- Keeps sixteen loose snap domes, 7 mm across and 0.5 mm tall, on their contact pads in a sealed keypad.
- Datum: middle of the front panel, x right, y up, mm. The pocket is 249×41.6, corners R3.2, centred (10.5,0).
- Domes: x=-74 and -50 at y=11 and -0.4; twelve at y=-12.1 from x=-26.4, pitch 13.85.
- Light pipe heads, Ø3.3, at y=-12.1: five from x=-103 and twelve from x=-32.7, pitch 13.85.
- Below: contact board, with a display filter 161.6×20.2 at (48.1,5.3) flush in it. The filter must be held by its rim.
- Above: a 0.25 mm film with closed cells around the bottom-row keys, divided midway between key centres (x=-28.1, pitch 13.85). Trapped air must escape as a key goes down.
- A 12 mm lock barrel passes at (-98,6.9).
- 200 a year.

The domes need locating sideways while their crowns stay free. The retainer is polyester film, 0.25 mm thick with its adhesive. Together with the film above it equals the dome's 0.5 mm height, so the crown ends level with the top.

Dome holes are 7.3 mm, which gives 0.15 mm play all round. Lamp holes are 3.6 mm. The narrowest web between the two is 0.85 mm, still enough to laser cut.

Eleven slots of 4 x 1 mm run under the dividers between the bottom-row cells, so air under one key passes to its neighbours. The display window, 160.1 x 18.6 mm, overlaps the filter's rim by about 0.8 mm and bonds it in place. The outline leaves 0.25 mm to the pocket, and a 12.7 mm hole clears the lock.

CAD program (CadQuery, mm):

```python
"""Dome retainer. Keeps the rim of each dome on its pads; the crowns stand through it and the film with the cells, and touch the keypad's outer film."""

import cadquery as cq

FASCIA_H = 41.6
PAD_X = 10.5
PAD_R = 3.2
PAD_PLAY = 0.25
POCKET_W, POCKET_H = 249, FASCIA_H  # as high as the fascia, the steel front plate bonded over the keypad's rim
RETAINER_T = 0.25
LOCK = (-98, 6.9)
LOCK_D = 12.2
FIELD_X = -32.3
FIELD_Y = 5.3
FIELD_UNIT = 20.1
FIELD_H = 18.6
FILTER = (FIELD_X + 4 * FIELD_UNIT, FIELD_Y)
FILTER_W = 161.6
FILTER_LEDGE = 1.5
CELL_PITCH = 13.85
CELL_Y = -12.1
STATUS_X = [-103 + i * CELL_PITCH for i in range(5)]
FUNCTION_X = [-28.1 + i * CELL_PITCH for i in range(12)]
EDIT_X = -62
EDIT_SPAN = 24
EDIT_Y = (FIELD_Y + 5.7, FIELD_Y - 5.7)
DOME_D = 7
LAMP_D = 3.6
DOMES = [(EDIT_X + s * EDIT_SPAN / 2, y) for y in EDIT_Y for s in (-1, 1)] + [(x + 1.7, CELL_Y) for x in FUNCTION_X]
LAMPS = [(x, CELL_Y) for x in STATUS_X] + [(x - 4.6, CELL_Y) for x in FUNCTION_X]
AIR_WAYS = [(x + CELL_PITCH / 2, CELL_Y) for x in FUNCTION_X[:-1]]  # air under a pressed key passes to its neighbours


def windows(places, w, h, r):
    return cq.Workplane("XY").pushPoints(places).rect(w, h).extrude(RETAINER_T).edges("|Z").fillet(r)


result = (
    windows([(PAD_X, 0)], POCKET_W - 2 * PAD_PLAY, POCKET_H - 2 * PAD_PLAY, PAD_R)
    .pushPoints([LOCK]).circle(LOCK_D / 2 + PAD_PLAY).cutBlind(RETAINER_T)
    .pushPoints(DOMES).circle((DOME_D + 0.3) / 2).cutBlind(RETAINER_T)
    .pushPoints(LAMPS).circle(LAMP_D / 2).cutBlind(RETAINER_T)
    .cut(windows(AIR_WAYS, 4, 1, 0.2))
    .cut(windows([FILTER], FILTER_W - FILTER_LEDGE, FIELD_H, 1.5))
)
```
